Between the hip lever and the thigh link of a waist exoskeleton sits a passive hinge that must swing 10° inward and 30° outward and stop there; this part is its lower half, 500 a year, splashed now and then. From the hinge axis, which runs fore and aft, the lever's tongue is 13 mm wide, or 15.0 mm with its bushes, and turns on a 5.98 mm pin that must stand still in this part; under the axis the tongue has a level stop face 4.1 mm down, reaching 8 mm outward, a nose 6.4 mm down, and an inner stop face that falls inward at 20° on a line 4.4 mm below the axis, while the lever's shoulders end 7.5 mm above it. The link is a plate 5 mm thick and 16 mm wide with R2 edges, its top 24 mm below the axis, with two M3 threads through it 28.5 mm below the axis and 4 mm to either side of its middle. It brings 75 N fore and aft or 100 N sideways, both 148 mm below the axis; the 75 N acts 90 mm inward of the plate.

The sideways push decides the material: 100 N × 148 mm is 14.8 N m, and on a stop about 7.2 mm from the axis that is 2.1 kN. The contact is some 1.6 × 13 mm, so it sees about 100 MPa. I take 7075-T6, milled and anodised black.

The fork is 15.2 mm wide, 0.2 mm over the tongue with its bushes, and has small lead-ins for them. Its floor is the stop. A flat ridge lies 6.8 mm below the axis, clear of the nose, and falls away at 30° on both sides. Each slope meets its tongue face flat at the end of the swing.

The cheeks are 6.4 mm thick and round about the pin at R7, so they stay 0.5 mm below the lever's shoulders. The pin hole is 5.96 mm, for a press fit.

The link enters a pocket 19 mm deep. Only 0.05 mm of play is left on its edges, which carry the fore-and-aft load. Two countersunk M3 screws from the inner side take up the play across the plate; their holes are blind, so the outside stays smooth. The fore-and-aft load also twists the link, by 75 N × 90 mm = 6.7 N m. About the edge of the link's flat face, 6 mm from its middle, that asks for 1.1 kN of clamping; the two screws give about 2.7 kN at 0.8 N m each.

The sideways push asks for more than that. Outward, it tips the link about the top of its flat face, 26 mm below the axis and only 2.5 mm above the screws: 100 N × 122 mm / 2.5 mm = 4.9 kN. So as drawn the screws are overloaded, and the link rocks in its 0.2 mm of play. It must be bedded in epoxy as the screws are tightened, to fill the gap on its outer face. The pocket's outer wall then takes the push near its mouth: over some 13 mm of depth that is 0.9 kN, or 13 MPa on 12 × 6 mm of epoxy.

CAD program (build123d, mm):

```python
"""Knuckle."""

import math
from build123d import *

KNUCKLE = (14, 28, 50)  # thick, wide, long
KNUCKLE_NOSE, KNUCKLE_EDGE, FORK_W = 16, 3, 15.2
HINGE_PIN_D = 5.98
FORK_FLOOR, FORK_RIDGE, FORK_SLOPE = 6.8, 7, 30  # the fork's floor is a flat ridge between two slopes, which are the hinge's stops
LINK_T, LINK_W, LINK_TOP, LINK_EDGE = 5, 16, 24, 2
LINK_PLAY = (0.2, 0.05)  # in the knuckle's pocket: across the plate, which the screws take up, and fore and aft, where its edges carry the torque
LINK_SCREWS, KNUCKLE_SCREW_DEPTH = [(-4, -28.5), (4, -28.5)], 10.5
LEAD_IN = 0.4
PRESS = 0.02
CLEARANCE = {2: 2.4, 2.2: 2.6, 2.5: 2.9, 3: 3.4, 4: 4.5}


def knuckle_side():
    """The knuckle seen from the front: round about the pin, and tapering to its nose."""
    half, low = KNUCKLE[0] / 2, KNUCKLE[0] / 2 - KNUCKLE[2]
    with BuildSketch(Plane.XZ) as side:
        with BuildLine():
            ThreePointArc((half, 0), (0, half), (-half, 0))
            Line((-half, 0), (-half, low + KNUCKLE_NOSE))
            TangentArc((-half, low + KNUCKLE_NOSE), (-LINK_T / 2 - 1.2, low), tangent=(0, -1))
            Line((-LINK_T / 2 - 1.2, low), (LINK_T / 2 + 1.2, low))
            TangentArc((half, low + KNUCKLE_NOSE), (LINK_T / 2 + 1.2, low), tangent=(0, -1))
            Line((half, low + KNUCKLE_NOSE), (half, 0))
        make_face()
    return side.sketch


FORK_EAVES = (KNUCKLE[0], -FORK_FLOOR - (KNUCKLE[0] - FORK_RIDGE / 2) * math.tan(math.radians(FORK_SLOPE)))
FORK = [(-FORK_EAVES[0], FORK_EAVES[1]), (-FORK_RIDGE / 2, -FORK_FLOOR), (FORK_RIDGE / 2, -FORK_FLOOR), FORK_EAVES]


def link_pocket():
    with BuildSketch(Plane.XY.offset(-LINK_TOP)) as pocket:
        RectangleRounded(LINK_T + LINK_PLAY[0], LINK_W + LINK_PLAY[1], LINK_EDGE + LINK_PLAY[1])
    return pocket.sketch


with BuildPart() as knuckle:
    extrude(knuckle_side(), amount=KNUCKLE[1] / 2, both=True)
    fillet([e for face in knuckle.faces().filter_by(Axis.Y) for e in face.edges()], KNUCKLE_EDGE)
    with BuildSketch(Plane.XZ):
        Polygon(*FORK, (KNUCKLE[0], KNUCKLE[0]), (-KNUCKLE[0], KNUCKLE[0]), align=None)
    extrude(amount=FORK_W / 2, both=True, mode=Mode.SUBTRACT)
    half, cheek = KNUCKLE[0] / 2, FORK_W / 2
    with BuildSketch():  # the cheeks lead the bushes' flanges in
        Polygon((half - LEAD_IN, cheek), (half + 1, cheek + LEAD_IN + 1), (half + 1, -cheek - LEAD_IN - 1), (half - LEAD_IN, -cheek), align=None)
    revolve(axis=Axis((0, 0, 0), (0, -1, 0)), revolution_arc=180, mode=Mode.SUBTRACT)
    with Locations(Plane.XZ):
        Hole((HINGE_PIN_D - PRESS) / 2)
    extrude(link_pocket(), amount=-KNUCKLE[2], mode=Mode.SUBTRACT)
    with Locations(*[Location((-KNUCKLE[0] / 2, y, z), (0, -90, 0)) for y, z in LINK_SCREWS]):
        CounterSinkHole(CLEARANCE[3] / 2, 1.12 * 3, KNUCKLE_SCREW_DEPTH, 90)

result = knuckle.part
```
